The base is the lower body of a 1.6 kg robot that drives on a dry indoor table. Datum: centreline, underside z 0, y aft, in mm.

- Table at z −16.
- A 3 mm deck lies at z 35: 147 wide from y −26.5 to 40, narrowing to about 96 at y 137. Screws (±45, 73); a 4.2 hole and slot (±45, −21).
- M3 screws from below hold the upper body: (±64, 18), (±45, 101), (±67.5, −20).
- Gearmotors, 12 wide and 10 high: axis y 52, z 9; output faces x ±50. Wheels 50 × 10 at x ±57. All enter from below; stall 0.27 N·m. A clamp under each motor: M3 screws (±44.5, 40.5), (±44.5, 63.5).
- Battery 74 × 70 × 19, centre y 98, bottom z 4, changed from below. Strap (underside z 26.5) and door fasten at (±43, 87).
- Nose skid: tongue 13 × 7 × 3.7 at y −20; screws (0, −6), (0, 4).
- Carrying: 45 N.
- 20 a year.

At 20 a year a printed PETG tray avoids a mould and can take every seat in one piece. It prints standing on its underside, with a 4 mm floor and 2.4 mm walls. The wheels reach z 34, so the 35 mm height leaves them 1 mm below an uncut deck.

Each motor goes up into a saddle whose roof is at z 14. The robot's weight then presses it against the roof; the clamp below takes only the tilt that the overhung wheel adds. The saddle has a stop at each end.

The upper body's screws run up inside 10 mm pillars. Their heads bear 4 mm below the deck, so M3 × 12 screws reach through it. The 45 N lift puts about 11 N on each of the four aft ones.

Two printed pegs locate the deck. Bosses beside the battery well take the strap on top and the door below, both in M3 inserts.

The model, in CadQuery:

```python
"""Base."""

import cadquery as cq

SIDES = (1, -1)  # the +x and the -x side; the bow is at -y
WALL, LEAD, BRIDGE = 2.4, 0.4, 0.4
KEY_PLAY, PLAY, SEAM_GAP = 0.2, 0.3, 0.5  # round a pushed-in key, round a bought part, and between two large prints
M3_CLEAR = 3.4
M3_HEAD_ROOM = 6.4
M3_SINK = 6.8
INSERT_D = 4
INSERT_SEAT = 7
BOSS_D = 9
PEG_D, PEG_H, POST_D = 4, 2.6, 7  # printed pegs that locate one piece on the next
BASE_Z, BASE_H, FLOOR = 16, 35, 4
BASE_HALF, BASE_FRONT, BASE_LIP = 73.5, -26.5, 1.5
BASE_TAPER = [(BASE_HALF, 40, 60), (62, 100, 60), (48, 137, 12)]  # x, y, corner radius toward the stern
DECK_SCREWS, DECK_PEGS = ([(s * 45, y) for s in SIDES] for y in (73, -21))
SHELL_SCREWS = [(s * x, y) for x, y in ((64, 18), (45, 101)) for s in SIDES]
PILLAR_D, PILLAR_ROOF = 10, 4
SKID_W = 13
SKID_TENON = 7
SKID_SCREWS = [(0, -6), (0, 4)]
CASTER_Y, AXLE_Y, TRACK = -20, 52, 114
WHEEL_D = 50
WHEEL_W = 10
MOTOR_W = 12
MOTOR_H = 10
GEARBOX_L = 9
SHAFT_D = 3
GEARBOX_X = 50
AXLE_Z = WHEEL_D / 2 - BASE_Z
SADDLE_X, SADDLE_ROOF, KERB_T, BAY_X, BAY_W = 28, 3, 1, 9, 15  # the bay passes the encoder and its plug
CLAMP_PITCH = 23
CLAMP_X = 44.5
CLAMP_SCREWS = [(s * CLAMP_X, AXLE_Y + e * CLAMP_PITCH / 2) for s in SIDES for e in SIDES]
BATTERY, BATTERY_Y, FENCE_H = (74, 70, 19), 98, 6
STRAP_X = 43
STRAP_Y = 87
STRAP_SOCKET = 1
STRAP_GAP = 3.5
STRAP_Z = FLOOR + BATTERY[2] + STRAP_GAP
STRAP_SEAT = STRAP_Z + STRAP_SOCKET
STRAP_SCREWS = [(s * STRAP_X, STRAP_Y) for s in SIDES]
YOKE_X = 74
LIFT_Y = -20
PLATE_IN = -11
PLATE_OUT = -2
PLATE_MID = (PLATE_IN + PLATE_OUT) / 2
CHASSIS_SCREWS = [(s * (YOKE_X + PLATE_MID), LIFT_Y) for s in SIDES]
# The bed seen from below: x runs the other way, so screws on it come in symmetric pairs
BED = cq.Plane(origin=(0, 0, 0), xDir=(-1, 0, 0), normal=(0, 0, -1))


def block(x, y, z):
    """A box between the limits given on each axis."""
    return cq.Workplane("XY", origin=(min(x), min(y), min(z))).box(
        *(max(span) - min(span) for span in (x, y, z)), centered=False
    )


def both(half):
    return -half, half


def level(z):
    return cq.Workplane("XY", origin=(0, 0, z))


def rods(points, d, length, z=0):
    return level(z).pushPoints(points).circle(d / 2).extrude(length)


def insert_seats(body, workplane, points):
    """Holes for inserts, from their mouths on the workplane inward, with a lead-in."""
    return (
        body.copyWorkplane(workplane)
        .pushPoints(points)
        .cskHole(INSERT_D, INSERT_D + 2 * LEAD, 90, INSERT_SEAT)
    )


def bridged_counterbores(body, points, head_d, depth, d, length):
    """Screw holes that open on the bed: their steps print as two crossed bridges."""
    body = body.copyWorkplane(cq.Workplane(BED)).pushPoints(points).cboreHole(d, head_d, depth, length)
    step = level(depth).pushPoints(points)
    return body.cut(step.rect(head_d + PLAY, d + PLAY / 2).extrude(BRIDGE)).cut(
        level(depth).pushPoints(points).rect(d + PLAY / 2, d + PLAY / 2).extrude(2 * BRIDGE)
    )


def pegs(points, z=0, d=PEG_D, length=PEG_H):
    """Pilots with a lead-in at their tips."""
    return rods(points, d, length, z).faces(">Z").edges().chamfer(LEAD)


def symmetric(points):
    """An outline that is closed by its mirror image."""
    return [*points, *((-x, y) for x, y in reversed(points))]


def base_plan(height, inset=0):
    plan = (
        cq.Workplane("XY")
        .polyline(symmetric([(BASE_HALF, BASE_FRONT), *(corner[:2] for corner in BASE_TAPER)]))
        .close()
    )
    if inset:
        plan = plan.offset2D(-inset)
    plan = plan.extrude(height)
    for x, y, radius in BASE_TAPER:
        for s in SIDES:
            corner = cq.selectors.NearestToPointSelector((s * x, y, height / 2))
            plan = plan.edges("|Z").edges(corner).fillet(radius - inset)
    return plan.edges("|Z").edges("<Y").fillet(1.5)


base = (
    base_plan(BASE_H)
    .cut(base_plan(BASE_H, WALL).translate((0, 0, FLOOR)))
    .union(block(both(BASE_HALF), (BASE_FRONT - BASE_LIP, BASE_FRONT + WALL), (0, FLOOR)))
)

# The weight presses each motor up into a saddle; kerbs stop the gearbox outward, and the can's round roof inward
side, roof, back = (MOTOR_W + PLAY) / 2, AXLE_Z + MOTOR_H / 2, GEARBOX_X - GEARBOX_L - PLAY
base = base.union(rods(CLAMP_SCREWS, BOSS_D, INSERT_SEAT + 2))
for s in SIDES:
    axle = (0, AXLE_Y, 0)
    can_x = (s * SADDLE_X, s * back)
    can = (
        cq.Workplane("YZ", origin=(s * SADDLE_X, AXLE_Y, AXLE_Z))
        .circle(side)
        .extrude(s * (back - SADDLE_X))
        .union(block(can_x, both(side), (0, AXLE_Z)).translate(axle))
        .intersect(block(can_x, both(side), (0, roof)).translate(axle))
    )
    lead_in = (
        cq.Workplane("YZ", origin=(s * SADDLE_X, AXLE_Y, 0))
        .polyline(symmetric([(side + 2 * LEAD, 0), (side, 2 * LEAD)]))
        .close()
        .extrude(s * (GEARBOX_X - SADDLE_X))
    )
    base = (
        base.union(
            block((s * SADDLE_X, s * (GEARBOX_X + KERB_T)), both(side + WALL), (0, roof + SADDLE_ROOF)).translate(axle)
        )
        .cut(block((s * back, s * GEARBOX_X), both(side), (0, roof)).translate(axle))
        .cut(block((s * back, s * (GEARBOX_X + KERB_T)), both(SHAFT_D), (0, roof)).translate(axle))
        .cut(block((s * BAY_X, s * SADDLE_X), both(BAY_W / 2), (0, FLOOR)).translate(axle))
        .cut(can)
        .cut(lead_in)
    )

wheel_slots = (
    cq.Workplane("XY", origin=(0, AXLE_Y, 0))
    .rarray(TRACK, 1, 2, 1)
    .rect(WHEEL_W + 2, WHEEL_D + 2)
    .extrude(FLOOR)
    .edges("|Z")
    .fillet(1)
)
# mortise for the nose skid
mortise = (
    cq.Workplane("XY", origin=(0, CASTER_Y, 0))
    .rect(SKID_W + KEY_PLAY, SKID_TENON + KEY_PLAY)
    .extrude(FLOOR)
)
base = base.cut(wheel_slots).cut(mortise)

# Battery well, open below
well = (0, BATTERY_Y, 0)
base = base.union(
    block(both(BATTERY[0] / 2 + WALL), both(BATTERY[1] / 2 + WALL), (FLOOR, FLOOR + FENCE_H)).translate(well)
).cut(
    block(both(BATTERY[0] / 2 + SEAM_GAP), both(BATTERY[1] / 2 + SEAM_GAP), (0, FLOOR + FENCE_H)).translate(well)
)

base = base.union(pegs(STRAP_SCREWS, 0, BOSS_D, STRAP_SEAT))
base = insert_seats(base, level(STRAP_SEAT), STRAP_SCREWS)

base = base.union(rods(DECK_SCREWS, PILLAR_D, BASE_H))
base = insert_seats(base, level(BASE_H), DECK_SCREWS)

base = base.union(rods(DECK_PEGS, POST_D + 1, BASE_H)).union(pegs(DECK_PEGS, BASE_H))

base = base.union(rods(SHELL_SCREWS + CHASSIS_SCREWS, PILLAR_D, BASE_H))
base = bridged_counterbores(
    base, SHELL_SCREWS + CHASSIS_SCREWS, M3_HEAD_ROOM, BASE_H - PILLAR_ROOF, M3_CLEAR, BASE_H
)

base = insert_seats(base, cq.Workplane(BED), STRAP_SCREWS + CLAMP_SCREWS)

base = (
    base.copyWorkplane(level(FLOOR))
    .pushPoints(SKID_SCREWS)
    .cskHole(M3_CLEAR, M3_SINK + 2 * PLAY, 90, FLOOR)
)

result = base
```
